To bend one finger joint, this part pushes two mounts apart when air enters, and draws them together under vacuum. Straight, the mounts' faces are 23 mm apart. The axis lies 12 mm above the glove's cloth and 14 mm from the line about which the joint bends, by up to 85°. At 1 bar it must push with at least 14 N from straight. Pressure runs from -0.6 to +1 bar, with relief at 1.3 bar. Each mount has a 13.16 mm hole in a 1.1 mm wall, and a 15.4 mm wide room behind it. In this sits a 12.4 mm spigot with a 12.74 mm ring 4 mm in from the mount's face and a shoulder 5 mm in. The next finger's drive limits the width to 25 mm. It should last 100,000 strokes. 180,000 a year are needed.

Thrust sets the diameter. Crests of 19.5 mm and roots of 13.2 mm with a 0.4 mm wall give a mean of 15.95 mm at the middle of the wall, so 1 bar pushes with 20 N against the 14 asked. The crests clear the cloth by 2.25 mm.

At 85° the axis lengthens by 14 x 1.48 = 21 mm, nearly double. Eleven folds share that, about 1.9 mm each, with rounded crests and roots.

Blow moulding makes the closed folds and both necks in one piece. A neck is 5 mm long. Its last 2.2 mm has an 11.7 mm bore and seals by stretching over the ring. A 14.6 mm bead catches behind the mount's wall and keeps the neck from being pulled out under vacuum.

LDPE blows well at this wall, but it is the weak point: it won't bear such folding for 100,000 strokes. A polyether-ester elastomer should replace it before use, and its life must be tested.

CAD program (build123d, mm):

```python
"""Long straight bellows."""

import math
from build123d import *

CREST_D, ROOT_D = 19.5, 13.2
SKIN, FOLD_R = 0.4, 0.3  # the wall, and the radius inside a crest or a root; folds stack at 1.4 each
LENGTHS = {"long": (23, 11, 125), "short": (17, 8, 85)}  # the length of the folds, their number, and the resin's modulus in MPa, which gives both nearly one rate
NECK_D, NECK_L = ROOT_D, 5
BEAD_D, BEAD_FROM, BEAD_TO = 14.6, 1.2, 3.2  # a ring blown into each neck catches behind the mount's end wall
SEAL_D = 12.5  # past the bead a neck is blown narrower, and seals by its stretch over the spigot; it is drawn as blown


def bellows_skin(span, inside=False, past=0):
    """The outside of a bellows, or the air in it, along its axis: round crests and roots, with straight flanks between them. Its origin is its middle."""
    inset, (length, count, _) = SKIN * inside, LENGTHS[span]
    pitch, crest_r, root_r = length / count, FOLD_R + SKIN - inset, FOLD_R + inset
    crest_y, root_y = CREST_D / 2 - FOLD_R - SKIN, ROOT_D / 2 + FOLD_R
    flank = math.atan2(crest_y - root_y, pitch / 2) + math.asin((2 * FOLD_R + SKIN) / math.hypot(crest_y - root_y, pitch / 2))
    arc = lambda y, r, a, b: Edge.make_three_point_arc(*((abs(r) * math.sin(t), y + r * math.cos(t)) for t in (a, (a + b) / 2, b)))
    folds = [(k * pitch / 2, arc(crest_y, crest_r, -flank, flank) if k % 2 else arc(root_y, -root_r, -flank, flank)) for k in range(1, 2 * count)]
    rings = [(0, arc(root_y, -root_r, 0, flank)), *folds, (length, arc(root_y, -root_r, -flank, 0))]
    circle = lambda s, point: Pos(s - length / 2, 0, 0) * Edge.make_circle(point.Y, Plane.YZ.offset(point.X))
    band = lambda s, edge: Pos(s - length / 2, 0, 0) * Face.revolve(edge, 360, Axis.X)
    faces = [band(s, edge) for s, edge in rings]
    for (s, edge), (t, following) in zip(rings, rings[1:]):
        faces.append(band(s, Edge.make_line(edge @ 1, following @ 0 + Vector(t - s, 0))))
    neck = [(0, NECK_D), (BEAD_FROM + 0.6 * inset, NECK_D), ((BEAD_FROM + BEAD_TO) / 2, BEAD_D), (BEAD_TO - inset, SEAL_D), (NECK_L + past, SEAL_D)]
    for s, out in ((0, -1), (length, 1)):
        start, *bead, end = (Vector(out * x, d / 2 - inset) for x, d in neck)
        faces += [*(band(s, edge) for edge in (Edge.make_line(start, bead[0]), Edge.make_three_point_arc(*bead), Edge.make_line(bead[-1], end))), Face(Wire(circle(s, end)))]
    return Solid(Shell(faces))


def make_bellows(span):
    """The drive of one joint."""
    outer, air = bellows_skin(span), bellows_skin(span, inside=True, past=2)
    with BuildPart() as bellows:
        add(outer)
        add(air, mode=Mode.SUBTRACT)
    return bellows.part


result = [make_bellows(span) for span in LENGTHS if span == 'long'][0]
```
